A back-support suit needs one outer cover over the wearer's seat, hiding four air muscles that lie on a lining and are 15 mm thick. With x sideways and y up from the middle of the lumbar panel, the muscles lie in pairs, 28 mm either side of lines that start at (±48, 0) and run down and outwards at 84° to the horizontal, with their lower ends 285 mm down these lines; the lumbar panel's underside stands 16 mm above the lining and its lower edge is at y = -65 in the middle and -39 at x = ±156, the lining's sides pass (±146, -34), (±119, -130) and (±146, -286), while the hem is sewn to a facing that runs from (±161, -302) round (±163, -342) and (±48, -364) to the crotch at (±14, -312). When the hips bend by 120° the seat grows by 188 mm and the cover must follow; 2,000 are needed a year.

The cover has some 265 mm between the lumbar panel's edge and the hem's stitches, so 188 mm of growth means about 70% stretch. That calls for a knit, here 0.5 mm thick. One panel spans both legs, which keeps a centre seam off the seat.

The knit, of synthetic yarn, is stretched over a form with the muscles' shape, heat-set there so that it keeps this shape, and then trimmed. Its inside stands 15.5 mm above the lining, 0.5 clear of the muscles, and sags by up to 2.5 mm between them. It comes down to the lining over 27 mm at the sides and about 60 mm at the hem, and ends there in a flat flange for the seams.

The top edge, at y = -34, stays open. It tucks 31 mm under the lumbar panel in the middle and about 9 mm at its corners. Out to x = ±112 it is at full height, against the panel's backing, and can be sewn to it; beyond that it comes down to the lining with the sides.

CAD program (CadQuery, mm):

```python
"""Seat cover."""

import math
import cadquery as cq


def symmetric_in_x(half):
    return half + [(-x, *rest) for x, *rest in reversed(half)]


KNIT = 0.5
COVER_GAP = 34
COVER_RISE, COVER_SHOULDER, COVER_END, COVER_SAG, SEAM_FLANGE = 16, 27, 60, 2.5, 4
CROTCH = -312
SEAT_SIDE = [(143, -COVER_GAP), (128, -78, 100), (116, -130, 120), (128, -206, 300), (132, -254, 100), (143, -286, 40), (161, -302, 3)]
SEAT_HEM = [(163, -342, 29), (48, -364, 20), (25, -333, 1), (29, -321, 6), (14, CROTCH, 20)]
SEAT_COVER = symmetric_in_x([*SEAT_SIDE, *SEAT_HEM])
HEM_STITCH = [(42, -334), (150, -315)]
SEAT_LINE_AT, SEAT_LINE_ANGLE = (48, 0), -84
MUSCLE_OFFSET = 28


def outline(corners):
    """The outline through a list of corners, each rounded by its radius but the first and last, which are sharp."""
    sketch = cq.Workplane("XY").moveTo(*corners[0][:2])
    for before, here, after in zip(corners, corners[1:], corners[2:]):
        place, radius = cq.Vector(*here[:2]), here[2]
        way_in = (place - cq.Vector(*before[:2])).normalized()
        way_out = (cq.Vector(*after[:2]) - place).normalized()
        reach = radius * math.tan(way_in.getAngle(way_out) / 2)
        start, end = place - way_in * reach, place + way_out * reach
        sketch = sketch.lineTo(start.x, start.y).tangentArcPoint((end.x, end.y), relative=False)
    return sketch.lineTo(*corners[-1][:2]).close()


SIDES = (1, -1)


def width_at(side, y):
    """How far out a side seam lies at a height."""
    points = sorted((c[1], c[0]) for c in side)
    (y0, x0), (y1, x1) = next(pair for pair in zip(points, points[1:]) if y <= pair[1][0] or pair[1] == points[-1])
    return x0 + (x1 - x0) * (y - y0) / (y1 - y0)


def rounding(share):
    return 1 - max(1 - share, 0) ** 2.5


def easing(share):
    share = min(max(share, 0), 1)
    return share * share * (3 - 2 * share)


def seat_rise(x, y, half):
    """The knit stands just clear of the muscles and sags between them, and comes down to the lining at the crotch and at the hem's stitches."""
    middle = SEAT_LINE_AT[0] + y / math.tan(math.radians(SEAT_LINE_ANGLE))
    ridges = sum(math.exp(-((at * x - middle - out * MUSCLE_OFFSET) / 18) ** 2) for out in (1, -1) for at in SIDES)
    sag = COVER_SAG * easing((-65 - y) / 60) * (1 - ridges)
    hem = width_at([(y, x) for x, y in HEM_STITCH], abs(x))
    end = 2 + CROTCH + (hem - CROTCH) * easing((abs(x) - 20) / 28)
    return (COVER_RISE - KNIT - sag) * (rounding((half - abs(x)) / COVER_SHOULDER) + rounding((y - end) / COVER_END) - 1)


def cushion(side, rise, start, end):
    """The room under a cover panel, lofted through sections from one height to another."""
    rows, sections = round(abs(end - start) / 12), []
    for k in range(rows + 1):
        y = start + (end - start) * k / rows
        half = sum(width_at(side, y + step) for step in (-12, 0, 12)) / 3 - SEAM_FLANGE
        crown = [cq.Vector(x, y, rise(x, y, half)) for x in ((half + 2) * i / 22 for i in range(-22, 23))]
        base = [crown[-1], cq.Vector(crown[-1].x, y, -60), cq.Vector(crown[0].x, y, -60), crown[0]]
        spline = cq.Edge.makeSpline(crown, parameters=list(range(len(crown))))
        sections.append(cq.Wire.assembleEdges([spline, *cq.Wire.makePolygon(base).Edges()]))
    return cq.Workplane(obj=cq.Solid.makeLoft(sections))


room = cushion(SEAT_SIDE[:-1], seat_rise, HEM_STITCH[0][1] - 2, 6 - COVER_GAP)

result = (
    room.translate((0, 0, KNIT))
    .intersect(outline(SEAT_COVER).extrude(2 * COVER_RISE))
    .union(outline(SEAT_COVER).extrude(KNIT))
    .cut(room)
)
```
